- Job: closes the top of a robot's spine and carries a circuit board and two motion sensors, one looking forward and one rearward.
- Datum: the spine's top face, on its axis.
- Spine: 64 mm square, with four M6 threads on a 48 mm square.
- Board: 80 x 50 mm, with M3 fixings on 72 x 42 mm. Its underside must stand 8 mm above the datum.
- Sensors: barrels M10 x 0.75, 25 mm long, with a 13 mm rim 1.5 mm thick and a nut behind. Their axes lie 14 mm below the datum, on the centre line.
- Each lens looks through a 10.5 mm hole in a window frame whose back is 80 mm from the axis. The rim must stay behind the frame without touching it.
- Loads: only the weight of board and sensors.
- 150 a year.

Nothing heavy hangs here; what counts is where the lenses end up. One 2 mm sheet of 5052-H32 can hold board and both sensors in a fixed relation, so I cut it by laser and bend two tabs down.

- Middle: 88 x 62 mm, 4 mm larger than the board on each long end and 6 mm on the sides.
- Tabs: 24 mm wide, with outer faces 78 mm from the axis. The 1.5 mm rim then ends at 79.5 mm, half a millimetre behind the frame.
- Tab length: 24.5 mm from the top face. The 10.5 mm hole, 14 mm below the datum, keeps about 3 mm of metal under it.
- The width of 24 mm gives the sensor's nut a full seat.
- Four 6.6 mm holes on the 48 mm square take the spine's screws. Four of 4.2 mm take pressed standoffs, which set the board's height.

The part in CadQuery (millimetres):

```python
"""Head plate."""

import cadquery as cq

SPINE_PORTS = 48
SPINE_HIGH = 1457
HEAD_PLATE, HEAD_PLATE_T, HEAD_TAB_W, HEAD_TAB_Y, HEAD_TAB_L = (88, 62), 2, 24, 78, 24.5
PIR_Z = 1443
PIR_HOLE = 10.5
BOARD_EDGE = 4
HEAD_BOARD = (80, 50)
CLEARANCE = {3: 3.4, 4: 4.5, 5: 5.5, 6: 6.6, 8: 9}
STANDOFF_D = 4.2

tab_end = HEAD_PLATE_T - HEAD_TAB_L
tab_inside = HEAD_TAB_Y - HEAD_PLATE_T
bend_inside = HEAD_PLATE_T
bend_outside = bend_inside + HEAD_PLATE_T

# bent strip with a tab at each end
strip = (
    cq.Workplane("YZ", origin=(-HEAD_TAB_W / 2, 0, 0))
    .moveTo(-HEAD_TAB_Y, tab_end)
    .lineTo(-HEAD_TAB_Y, HEAD_PLATE_T - bend_outside)
    .tangentArcPoint((bend_outside, bend_outside))
    .lineTo(HEAD_TAB_Y - bend_outside, HEAD_PLATE_T)
    .tangentArcPoint((bend_outside, -bend_outside))
    .lineTo(HEAD_TAB_Y, tab_end)
    .lineTo(tab_inside, tab_end)
    .lineTo(tab_inside, -bend_inside)
    .tangentArcPoint((-bend_inside, bend_inside))
    .lineTo(-tab_inside + bend_inside, 0)
    .tangentArcPoint((-bend_inside, -bend_inside))
    .lineTo(-tab_inside, tab_end)
    .close()
    .extrude(HEAD_TAB_W)
)

plate = (
    cq.Workplane("XY")
    .box(*HEAD_PLATE, HEAD_PLATE_T, centered=(True, True, False))
    .edges("|Z")
    .fillet(4)
    .union(strip)
)

# spine ports and board standoffs
plate = (
    plate.faces(">Z")
    .workplane(origin=(0, 0, 0))
    .rarray(SPINE_PORTS, SPINE_PORTS, 2, 2)
    .hole(CLEARANCE[6])
    .faces(">Z")
    .workplane(origin=(0, 0, 0))
    .rarray(HEAD_BOARD[0] - 2 * BOARD_EDGE, HEAD_BOARD[1] - 2 * BOARD_EDGE, 2, 2)
    .hole(STANDOFF_D)
)

# PIR window, through both tabs
window = (
    cq.Workplane("XZ", origin=(0, HEAD_TAB_Y, PIR_Z - SPINE_HIGH))
    .circle(PIR_HOLE / 2)
    .extrude(2 * HEAD_TAB_Y)
)

result = plate.cut(window)
```
